This upright shaft joins a belt pulley to the pinion that closes a gripper. Measure everything downward from the top face of the upper bearing.

Two 6302 bearings (bore 15, inner ring 23.6 mm across) occupy 0 to 13 and 16 to 29 mm. A loose 3 mm spacer follows, then the pinion from 32 to 56 and the pulley from 56 to 84. Both have 15 mm bores with 5 mm keyways to DIN 6885, and slide on from below. The shaft must hang from the upper bearing and carry both wheels.

The belt pulls sideways with 1.0 kN at 66 mm, and the torque is 8.5 N m. The shaft makes about one and a half turns at each grip. Above the bearing there is a hole 26 mm across and 10 mm deep; glass passes 169 mm below. We need 100 a year, for indoor use.

The belt hangs well below both bearings, so bending decides. At the middle of the lower bearing it is 1.0 kN x 43.5 mm = 43.5 N m, or about 131 MPa on 15 mm. The shaft turns under this pull, so the stress reverses with every turn, and the fatigue limit counts, not the yield point. The worst place is the lower edge of that bearing, where the tight ring about doubles the stress: 1.0 kN x 37 mm = 37 N m, or 112 MPa, doubled to 224 MPa. Normalised C45, turned, stands about 250 MPa, so it holds by a factor of only 1.1. Order the bar quenched and tempered: it stands about 280 MPa, which gives 1.25. The shaft is turned, its bearing seat ground, and its keyway milled.

A head 22 mm across and 3 mm thick rests on the upper bearing's inner ring without touching the seal. The top 29 mm is 15.012 mm for a tight bearing seat. Below that it drops to 14.98 mm, so pinion and pulley slide on. One 45 mm keyway, centred at 58 mm, drives both wheels. A circlip groove starts at 84.5 mm, just under the pulley, and carries their weight. The shaft runs 4 mm past the pulley to give that groove a shoulder, and ends in a 0.8 mm chamfer.

With the groove flush with the pulley, the 1 mm circlip would have only 0.1 mm to spare. At the usual tolerances of 0.1, 0.2 and 0.2 mm, spacer, pinion and pulley can together be 0.5 mm too long, and the ring wouldn't snap in. Starting the groove 0.5 mm lower makes room for that, and 2.4 mm of shoulder remain below it. Turn its start to 84.5 mm +0.2/0, so that the shaft's own tolerance doesn't use up the room. At nominal lengths the wheels hang 0.6 mm lower, which adds under 2% to the bending.

CAD program (FreeCAD, mm):

```python
"""Spindle. Its head rests on the upper bearing at z = 0."""

import FreeCAD as App
import Part
from FreeCAD import Vector

SHAFT_KEYWAY = {5: 3, 6: 3.5, 8: 4}
LEAD_IN = 0.8
BEARING_6302 = (15, 42, 13, 23.6)
CIRCLIP_15 = (14.3, 1.1, 1)
HOUSING_L = 29
SPINDLE_L, SPINDLE_HEAD, SPINDLE_KEY, SPINDLE_KEY_AT = 84, (22, 3), (5, 5, 45), 58
SPINDLE_SEAT, SPINDLE_D = 15.012, 14.98  # m5 under the bearings, f7 under pinion and pulley
SPINDLE_END = 4  # below the pulley, for the circlip that carries pulley and pinion
CIRCLIP_ROOM = 0.5  # from the pulley down to the groove: spacer, pinion and pulley may be so much too long


def shaft_keyways(d, key, middles):
    """DIN 6885, on the +x side of a shaft along z."""
    depth = SHAFT_KEYWAY[key[0]]
    x = d / 2 - depth
    r = key[0] / 2
    h = key[2] / 2 - r
    slots = []
    for z in middles:
        a, b = Vector(x, r, z - h), Vector(x, r, z + h)
        c, d_ = Vector(x, -r, z + h), Vector(x, -r, z - h)
        outline = Part.Wire([
            Part.LineSegment(a, b).toShape(),
            Part.Arc(b, Vector(x, 0, z + h + r), c).toShape(),
            Part.LineSegment(c, d_).toShape(),
            Part.Arc(d_, Vector(x, 0, z - h - r), a).toShape(),
        ])
        slots.append(Part.Face(outline).extrude(Vector(depth, 0, 0)))
    return slots


def round_bar(d, low, high):
    return Part.makeCylinder(d / 2, high - low, Vector(0, 0, low))


groove_d, groove_w, _ = CIRCLIP_15
groove_top = -SPINDLE_L - CIRCLIP_ROOM  # tolerance 0.2, downward only

spindle = round_bar(SPINDLE_HEAD[0], 0, SPINDLE_HEAD[1]).multiFuse([
    round_bar(SPINDLE_SEAT, -HOUSING_L, 0),
    round_bar(SPINDLE_D, -SPINDLE_L - SPINDLE_END, -HOUSING_L),
]).removeSplitter()
lowest = min(spindle.Edges, key=lambda e: e.CenterOfMass.z)
spindle = spindle.makeChamfer(LEAD_IN, [lowest])

groove = round_bar(SPINDLE_SEAT, groove_top - groove_w, groove_top).cut(
    round_bar(groove_d, groove_top - groove_w, groove_top))
spindle = spindle.cut(groove)
for keyway in shaft_keyways(BEARING_6302[0], SPINDLE_KEY, [-SPINDLE_KEY_AT]):
    spindle = spindle.cut(keyway)

result = spindle.removeSplitter()
Part.show(result)
```
